On a cylinder hone, this hand-turned part either lets three arms swing fully open or stops them early. It sits on a hub 35 mm across and 21 mm long. Measured from the hub's front face, a groove of 33 mm diameter runs from 7 to 8.85 mm, and three 4 mm round pips stand 0.55 mm proud from 0.5 to 3 mm, each 30 degrees from a slot. The hub's three slots are 12 mm wide.

The arms, 11.6 mm wide, hinge 18 mm back and 13 mm from the axis, with outer edges 1.1 mm outside the hinge. In one setting they must open by 33 degrees; 60 degrees further round they must stop near 8 degrees, each pushing outward with 56 N. The part must also cover the hinge pins' ends, hold its setting, and pass through a 51 mm bore. Hands and tool are oily. 20,000 a year.

Snaps, clicks and grip in one piece point to injection moulding, in PA6-GF30 for stiffness. The bore is 35.2 mm and the wall 2.4 mm; over the ribs it measures 40.8 mm.

Three windows, 13.5 mm wide and open to the front, leave three fingers between them. Turned over the arms, the fingers' bore stops them at 7.9 degrees. The windows are 11.5 mm long outside and slope away inward, which clears an arm at 33 degrees; corners of R2 outside and R3 inside ease the stress at the fingers' roots.

Beads 0.4 mm high at the fingers' edges snap into the groove. They alone could ride out when an arm bends a finger, so each finger also has a key 0.9 mm high. Turned back by 30 degrees, the keys pass through the hub's slots during assembly. Six seats take the three pips, for a click every 60 degrees. A hard slip of the arms on to the fingers can still leave a set.

CAD program (CadQuery, mm):

```python
"""Limiter collar. Snaps over the hub from behind by three beads, and is turned home on three keys, which stay in the groove when the fingers give.

An arm swings out through a window, or is stopped by the finger between two."""

from math import radians, tan
import cadquery as cq

ARMS = 3
EDGE = 0.5  # broken edges
DRAFT = 1  # degrees, on the mouldings
HUB_D = 35
SLOT_W, SLOT_R, SLOT_ANGLE = 12, 9, 180
GROOVE_X = 7
GROOVE_W = 1.85
PIP_D, PIP_H, PIP_L, PIP_SEAT_D = 4, 0.55, 3, 4.1  # three pips click into six seats in the collar's fingers every 60 degrees
COLLAR_D, COLLAR_L, COLLAR_BORE = 40, 21, 35.2
WINDOW_W = 13.5
WINDOW_L = 11.5
WINDOW_ROUND = 2
COLLAR_RIBS, RIB_DEPTH, RIB_GAP = 60, 0.4, 1.2
BEAD_H, BEAD_LAND, BEAD_PLAY, BEAD_GAP = 0.4, 0.8, 0.1, 17.5  # only at the edges of the fingers, which give most
KEY_H, KEY_W, KEY_ANGLE = 0.9, 5, 30  # at one edge of each finger; it passes a slot of the hub when the collar is turned back by that angle
WINDOW_LAND, WINDOW_SLOPE, SLOPE_ROUND = 0.6, 57, 3  # a land under the ribs' grooves, then a slope (degrees) with wide corners


def slope(length, angle=DRAFT):
    return length * tan(radians(angle))


def pips(count=ARMS, diameter=PIP_D, length=PIP_L):
    """The detent on the hub's rim, with a lead-in from behind, or its seats in the collar."""
    return (
        cq.Workplane("XY")
        .polarArray((HUB_D - PIP_D) / 2 + PIP_H, SLOT_ANGLE - 90 / ARMS, 360, count)
        .circle(diameter / 2)
        .extrude(length)
        .faces(">Z")
        .edges()
        .chamfer(EDGE)
    )


def grip_grooves(diameter, count, start, length):
    """The vee grooves between the ribs of a moulded grip; they deepen with the draft."""
    root, mouth = diameter / 2 - RIB_DEPTH, diameter / 2 + RIB_DEPTH
    vee = cq.Wire.makePolygon(
        [cq.Vector(root, 0, start), cq.Vector(mouth, -RIB_GAP, start), cq.Vector(mouth, RIB_GAP, start)],
        close=True,
    )
    height = length + EDGE
    groove = cq.Solid.extrudeLinear(vee, [], cq.Vector(-slope(height, 1.5 * DRAFT), 0, height))
    return cq.Workplane("XY").polarArray(0, 0, 360, count).eachpoint(lambda loc: groove.moved(loc))


def windows():
    """Their ends stand square at the ribs and slope away under them, to clear a wide open arm."""
    inner = SLOT_R + SLOT_W / 2
    window = cq.Workplane("XY")
    for angle, corner in ((0, WINDOW_ROUND), (WINDOW_SLOPE, SLOPE_ROUND)):
        openings = []
        for radius in (inner, COLLAR_D / 2 + 2 * RIB_DEPTH):
            length = WINDOW_L + slope(COLLAR_D / 2 - WINDOW_LAND - radius, angle)
            opening = (
                cq.Sketch()
                .push([(0, length / 2)])
                .trapezoid(WINDOW_W, length, 90 - DRAFT)
                .reset()
                .vertices(">Y")
                .fillet(corner)
                .reset()
            )
            openings.append(opening.moved(cq.Location(cq.Vector(0, 0, radius))))
        window = window.union(cq.Workplane("YZ").placeSketch(*openings).loft())
    cutter = window.val()
    return cq.Workplane("XY").polarArray(0, SLOT_ANGLE, 360, ARMS).eachpoint(lambda loc: cutter.moved(loc))


bore, outside, ribs = COLLAR_BORE / 2, COLLAR_D / 2, COLLAR_D / 2 + RIB_DEPTH
bead_front, bead_back = GROOVE_X + BEAD_PLAY, GROOVE_X + GROOVE_W - BEAD_PLAY

collar = (
    cq.Workplane("XZ")
    .polyline([
        (bore + slope(bead_front, 0.6 * DRAFT), 0), (outside - slope(WINDOW_L), 0), (outside, WINDOW_L),
        (ribs, WINDOW_L), (ribs - slope(COLLAR_L - WINDOW_L), COLLAR_L), (bore + slope(COLLAR_L - bead_back, 0.6 * DRAFT), COLLAR_L),
        (bore, bead_back), (bore - BEAD_H, bead_back), (bore - BEAD_H, bead_back - BEAD_LAND), (bore, bead_front),
    ])
    .close()
    .revolve(360, (0, 0, 0), (0, 1, 0))
)

bead_gaps = (
    cq.Workplane("XY")
    .polarArray(bore, SLOT_ANGLE + 180 / ARMS, 360, ARMS)
    .rect(bore, BEAD_GAP)
    .extrude(COLLAR_L)
    .intersect(cq.Workplane("XY").circle(bore).extrude(COLLAR_L))
)
keys = (
    cq.Workplane("XY")
    .workplane(offset=bead_front)
    .polarArray(bore, SLOT_ANGLE + KEY_ANGLE, 360, ARMS)
    .rect(2 * KEY_H, KEY_W)
    .extrude(bead_back - bead_front)
)

result = (
    collar.cut(bead_gaps)
    .union(keys)
    .cut(windows())
    .cut(pips(2 * ARMS, PIP_SEAT_D, PIP_L + EDGE))
    .cut(grip_grooves(2 * ribs, COLLAR_RIBS, WINDOW_L, COLLAR_L - WINDOW_L))
)
```
